- Needed: the silver accent round the lid of a black robot vacuum cleaner. It also covers the joint between the lid's opening and the panels outside.
- Measured from the robot's axis, y forward, and from the deck's face:
  - black top panel outside: edge at 101.65 mm radius, centred at y -6, 4.5 mm high;
  - control panel in front: edge arc of 156.85 mm radius, centred at y 232, biting into the circle;
  - lid inside: edge at 94 mm radius about y -6, cut off in front by an arc of 164.5 mm radius centred at y 232, moving up past the ring;
  - deck: 2 mm thick, with a channel inside 95.5 mm radius and five 2.4 mm holes on a 98.75 mm radius about y -6, at -150, -90, -30, 30 and 150 degrees from +x.
- It should stand slightly proud of the panels.
- Handling loads only; 100,000 a year.

The control panel's bite means this can't be a plain circle. The outline follows the 101.5 mm radius, then turns inward along a 157 mm arc, as one closed band 5.5 mm wide. That leaves 2 mm to the lid and keeps the ring off the channel.

It stands 5.1 mm high, 0.6 above the panels, and its top edges are bevelled so that they catch light and not fingers.

A section of 5.5 x 5.1 would sink visibly under paint. I core it 3 mm deep from below, which leaves side walls of about 1.5 mm. Five 2.2 mm pegs enter the deck's holes and place the ring while its glue sets; a thin rib bridges the core where each stands. Round pads would be 3.5 mm thick under a top of 2.1 mm: they would make the section solid again, and five sink marks would show in the silver. The ribs are 1.2 mm thick, under 0.6 of the top. Each tapers on down into its peg, which is thus flattened to 1.1 mm along the band and leaves the mould freely. Across the band the peg stays 2.2 mm wide, with round ends; square corners would measure 2.5 mm and not enter the 2.4 mm holes. The ring has 0.1 mm of play across the band and 0.2 mm along it.

ABS moulds well and takes paint. The moulding is a simple two-part draw, and the silver is sprayed on afterwards.

The model, in FreeCAD:

```python
"""Ring, drawn in its place on the robot: z = 0 is the floor, and the deck's face lies at DECK_Z."""

import FreeCAD as App
import Part
from FreeCAD import Vector
from math import cos, radians, sin, tan

WALL = 2.0
DRAFT = 1.0
DECK_Z = 74.5
PLATE_Z = DECK_Z - WALL
RING_Y, RING_R, RING_W, RING_Z = -6.0, 101.5, 5.5, 79.6
LENS_Y, LENS_R = 232.0, 157.0
RING_PEG_ANGLES, RING_PEG_D = (-150, -90, -30, 30, 150), 2.2
RING_RIB_T = 1.2  # thin under the top, which would sink over a thicker one


def polar(r, angle, centre=(0, 0)):
    return centre[0] + r * cos(radians(angle)), centre[1] + r * sin(radians(angle))


def drafted(height):
    """The size that a side loses over a height."""
    return height * tan(radians(DRAFT))


def outline(*corners):
    """A polygon in the YZ plane; a third number rounds that corner (not the last one)."""
    points = [Vector(0, c[0], c[1]) for c in corners]
    edges = []
    start = points[-1]
    for i, corner in enumerate(corners):
        point = end = points[i]
        if len(corner) > 2:
            r = corner[2]
            back = (points[i - 1] - point).normalize()
            ahead = (points[(i + 1) % len(points)] - point).normalize()
            half = back.getAngle(ahead) / 2
            first = point + back * (r / tan(half))
            middle = point + (back + ahead).normalize() * (r / sin(half) - r)
            end = point + ahead * (r / tan(half))
            edges.append(Part.LineSegment(start, first).toShape())
            edges.append(Part.Arc(first, middle, end).toShape())
        else:
            edges.append(Part.LineSegment(start, point).toShape())
        start = end
    return Part.Face(Part.Wire(edges))


def turned(*corners):
    """A section in (r, z), revolved about z; its seam lies at the front."""
    return outline(*corners).revolve(Vector(0, 0, 0), Vector(0, 0, 1), 360)


RING_PEGS = [polar(RING_R - RING_W / 2, angle, (0, RING_Y)) for angle in RING_PEG_ANGLES]


def ring_plan(low, high):
    """The ring's plan as a solid 3 high, inset by low at DECK_Z and by high at its top."""
    top = DECK_Z + 3
    disc = turned((0, DECK_Z), (RING_R - low, DECK_Z), (RING_R - high, top), (0, top))
    lens = turned((0, DECK_Z), (LENS_R + low, DECK_Z), (LENS_R + high, top), (0, top))
    return disc.translated(Vector(0, RING_Y, 0)).cut(lens.translated(Vector(0, LENS_Y, 0)))


def bevelled_disc(y, r, way):
    """A disc with the ring's bevelled top edge (way 1), or the hole that has such an edge (way -1)."""
    disc = turned((0, DECK_Z), (r, DECK_Z), (r - way * 0.1, RING_Z - 0.6, 1.0), (r - way * 2.1, RING_Z + 0.6), (0, RING_Z + 0.6))
    return disc.translated(Vector(0, y, 0))


def ribbed_peg():
    """A rib along x, which bridges the core, and the peg under it; one taper runs down the flats of both."""
    x, y = (RING_W - 2) / 2, RING_RIB_T / 2
    top, r = DECK_Z + 3.2, RING_PEG_D / 2
    peg = turned((0, PLATE_Z), (r - drafted(WALL), PLATE_Z), (r, DECK_Z), (RING_W / 2, DECK_Z), (RING_W / 2, top), (0, top))
    foot = y - drafted(top - PLATE_Z)
    flats = outline((-foot, PLATE_Z), (foot, PLATE_Z), (y, top), (-y, top))
    flats = flats.translated(Vector(-x, 0, 0)).extrude(Vector(2 * x, 0, 0))
    return peg.common(flats)


ring = bevelled_disc(RING_Y, RING_R, 1).cut(bevelled_disc(LENS_Y, LENS_R, -1))
ring = ring.cut(bevelled_disc(RING_Y, RING_R - RING_W, -1).cut(bevelled_disc(LENS_Y, LENS_R + RING_W, 1)))
ring = ring.cut(Part.makeBox(300, 300, 10, Vector(-150, -150, RING_Z)))

# cored from below, with five pegs
core = ring_plan(1.5, 1.5 + drafted(3))
core = core.cut(ring_plan(RING_W - 1.55 + drafted(3), RING_W - 1.55))
ring = ring.cut(core)
peg = ribbed_peg()
pegs = []
for angle, (x, y) in zip(RING_PEG_ANGLES, RING_PEGS):
    place = App.Placement(Vector(x, y, 0), App.Rotation(Vector(0, 0, 1), angle))
    pegs.append(peg.transformed(place.toMatrix()))

result = ring.multiFuse(pegs).removeSplitter()
Part.show(result)
```
